- Ties the left and right landing legs of a spraying drone together and carries its radar.
- Datum: the machine's centre line, with the bar level across it.
- The leg axes cross the bar's axis 194.5 mm to each side. The legs are 22 mm tubes leaning 14° outward toward the ground.
- A nylon tee on each leg has a 20 mm bore for the bar, reaching to 50 mm from the leg's axis. It has clearance holes for M3 screws on two opposite faces, 36 mm from that axis.
- Two 24 mm wide radar clamps of 20 mm bore sit at 30 mm each side of centre.
- Load: the legs spread with a pull of 150 N on the bar. The radars weigh up to 0.23 kg.
- Outdoors, sprayed and washed.
- 6,000 a year.

The pull is small: 150 N on this section is under 1 MPa. What sets the wall is the thread at the ends. A 20 mm tube of 6063-T6 with a 3.5 mm wall gives an M3 screw seven turns, so the tees need no nuts inside the bar.

The bar is sawn to 357 mm. Each end stops 16 mm short of the leg's axis, because the leg leans toward the bar's upper edge: about 2 mm remains there.

Four holes are drilled and tapped in a jig, two at each end on opposite faces, 158.5 mm from the middle. The length between is left plain, so the radar clamps can be turned to aim before they are tightened. Paint protects the outside.

The part in build123d (millimetres):

```python
"""Crossbar."""

from collections import namedtuple
from math import radians, tan
from build123d import *

def tand(angle):
    return tan(radians(angle))


X = Vector(1, 0, 0)
Z = Vector(0, 0, 1)
SIDES = (-1, 1)  # right, left
Bore = namedtuple("Bore", "at along d depth kind lead", defaults=["", 0])  # kind: "tap" or "ream"; lead: the chamfer at its mouth
BEAM_H = 50
BEAM_Z = 489
FRAME_UNDER = BEAM_Z - BEAM_H / 2
BRACKET_T = 5.5
LEG_RAKE = 10
LEG_SPLAY = 14
LEG_TOP = Vector(250, -130, FRAME_UNDER - BRACKET_T)
BAR_D, BAR_WALL, BAR_Z, BAR_GAP = 20, 3.5, 200, 16
BAR_SCREW = 36
LEG = Vector(tand(LEG_RAKE), -tand(LEG_SPLAY), -1)
BAR_AT = LEG_TOP + LEG * (LEG_TOP.Z - BAR_Z)
ALONG_Y = Plane.ZX


def anticlockwise(points):
    rows = [(*tuple(p), 0)[:3] for p in points]
    return rows if sum(a[0] * b[1] - a[1] * b[0] for a, b in zip(rows, rows[1:] + rows[:1])) > 0 else rows[::-1]


def outline(points, inset=0):
    """The sketch of a polygon, set in all round by inset; a third number rounds that corner."""
    rows, corners, edges = anticlockwise(points), [], []
    for before, (x, y, r), after in zip(rows[-1:] + rows, rows, rows[1:] + rows[:1]):
        a, b = (Vector(x, y) - Vector(before[:2])).normalized(), (Vector(after[:2]) - Vector(x, y)).normalized()
        at, bend = Vector(x, y) + Z.cross(a + b) * (inset / (1 + a.dot(b))), 1 if a.cross(b).Z > 0 else -1
        reach = r and max(r - bend * inset, 0.2) * tand(a.get_angle(b) / 2)
        corners.append((at - a * reach, a, at + b * reach))
    for (start, tangent, end), (following, _, _) in zip(corners, corners[1:] + corners[:1]):
        if start != end:
            edges.append(Edge.make_tangent_arc(start, tangent, end))
        edges.append(Edge.make_line(end, following))
    return Face(Wire(edges))


def rect(x0, x1, y0, y1, r=0):
    return [(x0, y0, r), (x1, y0, r), (x1, y1, r), (x0, y1, r)]


def turned(profile, at=Plane.XY):
    """A profile of (radius, height) revolved about the plane's normal."""
    with BuildPart() as part:
        revolve(Plane.XZ * outline(profile), Axis.Z)
    return at.location * part.part


def bores(holes):
    mouth = lambda h: [(h.d / 2 + h.lead + 0.5, -0.5), (h.d / 2, h.lead)] if h.lead else [(h.d / 2, -0.5)]
    return [turned([(0, -0.5), *mouth(h), (h.d / 2, h.depth), (0, h.depth)], Plane(Vector(h.at), z_dir=Vector(h.along))) for h in holes]


BAR_END = -BAR_AT.Y - BAR_GAP
BAR_HOLES = [Bore((-face * BAR_D / 2, s * (BAR_AT.Y + BAR_SCREW), 0), X * face, 3, 6.5, "tap") for s in SIDES for face in SIDES]

with BuildPart() as part:
    add(turned(rect(BAR_D / 2 - BAR_WALL, BAR_D / 2, -BAR_END, BAR_END), ALONG_Y))
    add(bores(BAR_HOLES), mode=Mode.SUBTRACT)

result = part.part
```
